Finger and thumb lift the hot lid of a chocolate pot by this knob.

- It stands on the lid's flat centre, 18 mm across, which reaches 100 °C.
- A 3 mm metal pin runs down its axis and clamps it. The pin's head, 7.5 mm across, stays visible on top.
- Lifting takes about 1 N, often with wet fingers. With the lid open, a careless hand may push sideways with 30 N.
- It must stay cool enough to touch and stand steam and hand washing.
- Dark colour, period look, no plastics.
- 1,000 a year from a small workshop.

Wood keeps the heat from the fingers and suits the period, so the knob is turned from beech with the grain along its axis, then lacquered dark brown. The pin's head on top gets about as hot as the lid, so the fingers hold the wood below it.

The shape is a mushroom 16 mm high. The head is about 18 mm across, with its underside close to level, so wet fingers lift against an edge and do not depend on friction. Below it the waist narrows to 9.2 mm; round the 3.2 mm bore that still leaves 3 mm of wood. The foot spreads again to a 12 mm flat, which fits on the lid's centre and props the knob against a sideways push.

On top, a small raised pad 6.4 mm across carries the pin's head, whose rim overhangs it slightly. The hollow at the waist has a 4 mm radius, open enough for an ordinary turning tool. The bore is drilled before the knob is parted off, so it is true to the outline.

The part in CadQuery (millimetres):

```python
"""Knob."""

import cadquery as cq

KNOB_H = 16
KNOB_FOOT_R, KNOB_TOP_R = 6, 3.2
KNOB = [(6.5, 1, 1), (4, 5, 4), (5.5, 7.8, 1), (9.2, 8.2, 1.5), (8.8, 14, 5), (KNOB_TOP_R, 15.5, 0.3)]
STEM_HOLE = 3.2


def rounded(start, corners, end):
    """The area between the axis and a line from start to end through corners (x, y, radius)."""
    points = [(0, start[1]), start, *[c[:2] for c in corners], end, (0, end[1]), (0, start[1])]
    sketch = cq.Sketch().polygon(points)
    for x, y, radius in corners:
        sketch = sketch.vertices(cq.selectors.NearestToPointSelector((x, y, 0))).fillet(radius).reset()
    return sketch


def turned(profile):
    """A round solid from a profile of (r, z)."""
    return cq.Workplane("XZ").placeSketch(profile).revolve(360, (0, 0, 0), (0, 1, 0))


def knob_line():
    return rounded((KNOB_FOOT_R, 0), KNOB, (KNOB_TOP_R, KNOB_H))


knob = turned(knob_line()).faces(">Z").workplane(origin=(0, 0, KNOB_H)).hole(STEM_HOLE)

result = knob
```
